This is the long side of an air filter's frame, 69 mm high. Datum: x inward from the filter's outer side face, y from mid-length, z from mid-height; mm.

- Corner posts, 14 square, end the rail at y ±571. Each pushes in a tongue 11.3 x 66.3, 18 long, centred on x 7, z 0, with room for glue.
- Gaskets lie on top and bottom, x 1 to 13.
- Liquid resin, cast 4 thick from x 14 inward, holds the pleated paper and must not run out.
- Two meshes, 0.6 thick, end at x 14.5, outer faces at z ±33.3. The rail holds them in.

The frame is held only at its ends, while gasket and filter weight press the rail down with 110 N per metre. Its sag must be small against the gasket's 1.7 squeeze. Clean air passes it, so nothing may flake off. 4,000 a year.

The rail has the same section from end to end, so I extrude it in 6063 and saw it to 1142 mm. It stays bare, so there is no coating to flake off.

- The outer part is a closed box, 14 x 69 mm with 1.2 mm walls. Its hollow, 11.6 x 66.6 mm, takes the corner tongues with 0.15 mm of glue all round.
- Top and bottom walls run on inward as 7 mm lips. The meshes lie behind them with 6.5 mm of overlap. The lips also make a trough 7 mm deep, enough for 4 mm of resin.
- Both outer faces are flat and unbroken under the gaskets.

The 69 mm height makes it stiff. The section's second moment of area is about 117,000 mm⁴. Resting on its ends under 0.11 N/mm, it sags 5 x 0.11 x 1142⁴ / (384 x 69,000 x 117,000) = 0.3 mm, under a fifth of the gasket's squeeze.

CAD program (FreeCAD, mm):

```python
"""Side rail. Here x runs along the rail and y inward: the brief's x and y, swapped."""

import FreeCAD as App
import Part
from FreeCAD import Vector

FILTER_L = 1170
FILTER_H = 69
RAIL_W = 14
RAIL_WALL = 1.2  # a wall of 1.0 doesn't come through the die
RAIL_LIP = 7
CLEAR_L = FILTER_L - 2 * RAIL_W


def rail_section():
    """Outside face at y = 0. Lips hold the meshes; the hollow takes the corners' tongues."""
    depth = RAIL_W + RAIL_LIP
    top = FILTER_H / 2
    inner = top - RAIL_WALL
    outline = Part.makePolygon([
        Vector(0, 0, -top),
        Vector(0, depth, -top),
        Vector(0, depth, -inner),
        Vector(0, RAIL_W, -inner),
        Vector(0, RAIL_W, inner),
        Vector(0, depth, inner),
        Vector(0, depth, top),
        Vector(0, 0, top),
        Vector(0, 0, -top),
    ])
    hollow = Part.makePolygon([
        Vector(0, RAIL_WALL, -inner),
        Vector(0, RAIL_W - RAIL_WALL, -inner),
        Vector(0, RAIL_W - RAIL_WALL, inner),
        Vector(0, RAIL_WALL, inner),
        Vector(0, RAIL_WALL, -inner),
    ])
    return Part.Face(outline).cut(Part.Face(hollow)).Faces[0]


length = CLEAR_L

rail = rail_section().translated(Vector(-length / 2, 0, 0)).extrude(Vector(length, 0, 0))

result = rail
Part.show(result)
```
